This upright body carries the height axis of a laser cutting head on a cross saddle; 60 a year. x runs rearward from the beam's axis, y from the middle, z from the floor.

Behind, at x 156:
- two guide blocks at y ±62, z 893, M6 on 35 x 35
- the saddle's edge, M8 at y ±30 and ±96, z 1100
- two gussets, M6 at y ±96, z 1150 and 1200

In front:
- two rails 15 wide, bases at x 118, y ±76, M4 every 60 about z 1043
- two screw bearing blocks 96 wide, backs at x 138, M6 at y ±40, z 865 and 1171
- M8 x 1 switches at y 0, z 902 and y −25, z 1128

A motor plate sits on top at z 1240, M6 at x 147, y ±42. A sheet housing touches y ±108, M5 at x 137, z 1175 and 1225.

It moves at up to 22 m/s² with a 16 kg slide. Keep it light.

The saddle accelerates hard, so weight counts: 6061-T6 plate, milled in two set-ups, drilled and tapped in three edges, and anodised. The slide's force is only 16 x 22 = 350 N, and stiffness rather than strength sets the section.

The body is 216 wide, 395 high and 38 thick at the rail seats. A channel 104 wide runs down the middle to x 138. It takes the 96 wide bearing blocks, and leaves a back 18 thick for their threads and the switches.

Beside the channel, strips stand 3 proud of the rail seats. Their outer flanks, at y ±68.5, are shoulders that both rails are pushed against, so the rails come out parallel from one milling set-up.

All screws to the rear go in from the front and seat at x 147, with 9 of metal under their heads. Some of the guide blocks' screws lie under the rails, so the body has to be mounted before the rails go on.

CAD program (build123d, mm):

```python
"""Z body. Each rail seats beside a raised strip, whose outer flank is its shoulder."""

from itertools import product as combinations
from build123d import *

UP = (0, 0, 1)
DOWN = (0, 0, -1)
REAR = (1, 0, 0)
FAR = (0, 1, 0)
SIDES = (-1, 1)  # near, far
CUT = Mode.SUBTRACT


def both(size, middle=0):
    return (middle - size, middle + size)


def row(count, pitch, middle=0):
    return [middle + pitch * (k - (count - 1) / 2) for k in range(count)]


def grid(xs, ys, zs):
    return list(combinations(*(v if isinstance(v, (list, tuple)) else [v] for v in (xs, ys, zs))))


def level(points, **at):
    """The same points, moved along one axis onto another face."""
    return [(at.get("x", x), at.get("y", y), at.get("z", z)) for x, y, z in points]


PITCH = {3: 0.5, 4: 0.7, 5: 0.8, 6: 1, 8: 1.25, 10: 1.5, 12: 1.75, 24: 3}
TAP_DRILL = {3: 2.5, 4: 3.3, 5: 4.2, 6: 5, 8: 6.8, 10: 8.5, 12: 10.2, 24: 21}
CLEAR = {3: 3.4, 4: 4.5, 5: 5.5, 6: 6.6, 8: 9, 10: 11, 12: 13.5}
COUNTERBORE = {4: 8, 5: 10, 6: 11, 8: 15, 10: 18}
SHOULDER = 3
Z_RANGE = (-60, 140)
GUIDES = {
    "Y": dict(w=28, h=26, pitch=80, count=61, length=4840, screw=8, sunk=12, block=(98, 60, 45), holes=20, thread=8, deep=10),
    "X": dict(w=23, h=22, pitch=60, count=38, length=2260, screw=6, sunk=9, block=(84, 48, 40), holes=17.5, thread=6, deep=8),
    "Z": dict(w=15, h=15, pitch=60, count=7, length=390, screw=4, sunk=5, block=(62, 34, 28), holes=13, thread=4, deep=5),
}
Z_BUFFER = (15, 20)
X_FRONT_RAIL = (196, 893)
X_BLOCK_Y = both(62)
SADDLE_HALF, SADDLE_X, SADDLE_Z = 108, (156, 454), (1085, 1115)
Z_BODY_X, Z_BODY_Z, Z_FLOOR, Z_CHANNEL, Z_SEAT = (118, 156), (845, 1240), 138, 52, 147
SADDLE_SCREWS = grid(SADDLE_X[0], (-96, -30, 30, 96), 1100)
GUSSET_Y = 96
GUSSET_FRONT = (35, 85)
Z_RAIL_Y = both(76)
Z_RAIL_MID = 1043
NUT_Z = (955, 995)
TOP_BEARING_Z = (NUT_Z[1] + Z_RANGE[1] + Z_BUFFER[1], NUT_Z[1] + Z_RANGE[1] + Z_BUFFER[1] + 32)
FOOT_BEARING_Z = (NUT_Z[0] + Z_RANGE[0] - Z_BUFFER[1] - 20, NUT_Z[0] + Z_RANGE[0] - Z_BUFFER[1])
BEARING_SCREWS = both(40)
MOTOR_PLATE_SCREWS = grid(147, both(42), 0)
Z_SENSORS = [(Z_FLOOR - 0.5, 0, 902), (Z_FLOOR - 0.5, -25, 1128)]
HOUSING_SCREWS = grid(137, 0, (1175, 1225))


def block(x, y, z, mode=Mode.ADD):
    with Locations((min(x), min(y), min(z))):
        Box(abs(x[1] - x[0]), abs(y[1] - y[0]), abs(z[1] - z[0]), align=(Align.MIN,) * 3, mode=mode)


def rods(d, points, way, length, mode=Mode.ADD):
    with Locations(*[Plane(origin=p, z_dir=way).location for p in points]):
        Cylinder(d / 2, length, align=(Align.CENTER, Align.CENTER, Align.MIN), mode=mode)


def holes(d, points, way, depth):
    rods(d, points, way, depth, CUT)


def tapped(size, points, way, depth):
    """Blind threads, drilled two pitches deeper."""
    holes(TAP_DRILL[size], points, way, depth + 2 * PITCH[size])
    holes(size, points, way, depth)


def counterbored(size, points, way, sunk, through):
    holes(CLEAR[size], points, way, through)
    holes(COUNTERBORE[size], points, way, sunk)


def section_plane(axis, at):
    """The plane across an axis; its sketch takes the two other coordinates in their order."""
    return {"x": Plane.YZ.offset(at), "y": Plane.XZ.offset(-at), "z": Plane.XY.offset(at)}[axis]


def sketch(plane, corners):
    """An outline through corners (u, v), or (u, v, radius) where they are rounded."""
    with BuildSketch(plane) as outline:
        Polygon(*[c[:2] for c in corners], align=None)
        for corner in corners:
            if len(corner) == 3:
                fillet(outline.vertices().sort_by_distance(corner[:2])[0], corner[2])
    return outline.sketch


def prism(axis, span, corners, mode=Mode.ADD):
    way = {"x": REAR, "y": FAR, "z": UP}[axis]
    extrude(sketch(section_plane(axis, min(span)), corners), abs(span[1] - span[0]), dir=way, mode=mode)


def rectangle(u, v, *radius):
    return [(u[0], v[0], *radius), (u[1], v[0], *radius), (u[1], v[1], *radius), (u[0], v[1], *radius)]


def inside(span, margin):
    return (min(span) + margin, max(span) - margin)


def guide_holes(axis, middle=0):
    return row(GUIDES[axis]["count"], GUIDES[axis]["pitch"], middle)


def block_holes(axis, middles):
    return [v for middle in middles for v in both(GUIDES[axis]["holes"], middle)]


front, back = Z_BODY_X
sunk, through = Z_SEAT - front, back - front
with BuildPart() as p:
    prism("x", Z_BODY_X, rectangle(both(SADDLE_HALF), Z_BODY_Z, 2))
    block((front - SHOULDER, front), inside(Z_RAIL_Y, GUIDES["Z"]["w"] / 2), Z_BODY_Z)
    block((front - SHOULDER, Z_FLOOR), both(Z_CHANNEL), Z_BODY_Z, CUT)
    counterbored(6, grid(front, block_holes("X", X_BLOCK_Y), block_holes("X", [X_FRONT_RAIL[1]])), REAR, sunk, through)
    counterbored(6, grid(front, both(GUSSET_Y), [SADDLE_Z[1] + z for z in GUSSET_FRONT]), REAR, sunk, through)
    counterbored(8, level(SADDLE_SCREWS, x=front), REAR, sunk, through)
    tapped(4, grid(front, Z_RAIL_Y, guide_holes("Z", Z_RAIL_MID)), REAR, 12)
    holes(6, grid(Z_FLOOR, BEARING_SCREWS, (sum(TOP_BEARING_Z) / 2, sum(FOOT_BEARING_Z) / 2)), REAR, back - Z_FLOOR)
    holes(8, level(Z_SENSORS, x=Z_FLOOR), REAR, back - Z_FLOOR)  # M8 x 1
    tapped(6, level(MOTOR_PLATE_SCREWS, z=Z_BODY_Z[1]), DOWN, 14)
    for side in SIDES:
        tapped(5, level(HOUSING_SCREWS, y=side * SADDLE_HALF), (0, -side, 0), 10)

result = p.part
```
